In a multi-disc holding brake, three thin discs turn with a hub, and fixed plates stand between them. This piece keeps the discs apart at the hub. One lies on each disc, the last under the screw heads.

From the hub's axis:
- Hub pilot Ø55.9.
- Sixteen M6 screws of class 12.9 on Ø74, and one 4 mm dowel on the same circle, midway between two screws.
- The discs are solid out to radius 43.5; beyond that their spokes must be free to bend.
- The fixed plates are 0.5 mm thick and need at least 0.1 mm of air on each side when the brake is off.
- The pack should stay thin, as every gap adds to the piston's stroke.

The joint passes up to 840 N m to the hub. It runs oiled, at up to 200 rpm. We need 600 a year.

Thickness is what matters here: any error shifts every disc above. Hardened spring steel strip comes rolled to close thickness, and a laser cuts it without a press tool, which 600 a year wouldn't repay.

- At 0.8 thick it leaves (0.8 - 0.5) / 2 = 0.15 of air on each side of a plate.
- The bore is Ø56, so the Ø55.9 pilot centres it. The outside is Ø86, just inside the discs' spokes, so these keep their full bending length.
- The dowel stands in a slot 4.7 × 4.1 that points to the axis. The pilot already centres the ring, and a round hole would fight it.
- Friction carries the torque: 16 screws × 16 kN × 0.12 × 0.037 m = 1,140 N m against 840. Soft steel could settle under the heads and lose that preload.

The part in CadQuery (millimetres):

```python
"""Tilt disc ring."""

import cadquery as cq

CLEARANCE = {3: 3.4, 4: 4.5, 5: 5.5, 6: 6.6, 8: 9, 10: 11, 12: 13.5}
RING_T = 0.8
FOIL_FIT = 0.1
FOIL_SLOT_L = 4.7
PACK_DOWEL = (4, 10)

HUB = (28, 43)
SCREW_M, SCREW_PCD, SCREW_COUNT = 6, 74, 16  # disc screws

# A laser-cut ring with its screw and dowel holes
result = (
    cq.Workplane("XY")
    .circle(HUB[1])
    .circle(HUB[0])
    .polarArray(SCREW_PCD / 2, 0, 360, SCREW_COUNT)
    .circle(CLEARANCE[SCREW_M] / 2)
    # the dowel stands midway between two screws, in a slot that points to what centres the ring: the pilot
    .polarArray(SCREW_PCD / 2, 180 / SCREW_COUNT, 360, 1)
    .slot2D(FOIL_SLOT_L, PACK_DOWEL[0] + FOIL_FIT)
    .extrude(RING_T)
)
```
